Four microphones sit on a small board inside a robot's skull, and each must hear only through its own hole to the outside. Design the seal between board and skull.

Both faces are 56 × 12 mm, flat and parallel. From their common centre, the skull's 2 mm sound ports lie at 7 and 21 mm to either side, on the long centre line, opposite 0.8 mm holes in the board. At 14 mm to either side stands a round stop, 5.5 mm in diameter and 1.4 mm high. The board is screwed down on these two stops, so the gap is always 1.4 mm. The seal has to stay put while the board is fitted, and must not need much force, since the board is only 1.6 mm thick. One robot takes one seal, and we build 40 a year.

The gap is fixed at 1.4 mm and the board is thin, so the seal has to be soft. I take self-adhesive closed-cell foam, 2 mm thick. It is squeezed by 30%, enough to close on both faces, and its closed cells keep sound from leaking sideways between ports. The adhesive holds it on the skull while the board goes on. It is laser-cut, which needs no die for 40 pieces.

The outline is that of the two faces, 56 × 12 mm, with 2 mm corner radii.

The four sound holes are 2.5 mm, a little over the 2 mm ports, so foam that is slightly out of place doesn't cover them. The two holes for the stops are 6.5 mm. That leaves 0.5 mm all round, so no foam is trapped on top of a stop, where it would hold the board off. Between a sound hole and a stop hole 7 − 1.25 − 3.25 = 2.5 mm of foam remains to seal.

The model, in FreeCAD:

```python
"""Microphone gasket."""

import FreeCAD as App
import Part
from FreeCAD import Vector

FOAM = 2
MICROPHONES = (56, 12)
MICROPHONE_PORT = 2
MICROPHONE_STOP = 5.5
MICROPHONE_PORTS, MICROPHONE_SCREWS = (-21, -7, 7, 21), (-14, 14)


def make_microphone_gasket():
    w, h = MICROPHONES
    pad = Part.makeBox(w, h, FOAM, Vector(-w / 2, -h / 2, 0))
    pad = pad.makeFillet(2, [e for e in pad.Edges if e.BoundBox.ZLength > FOAM / 2])
    holes = []
    for spots, d in ((MICROPHONE_PORTS, MICROPHONE_PORT + 0.5), (MICROPHONE_SCREWS, MICROPHONE_STOP + 1)):
        holes += [Part.makeCylinder(d / 2, FOAM + 2, Vector(x, 0, -1)) for x in spots]
    return pad.cut(holes)


result = make_microphone_gasket()
Part.show(result)
```
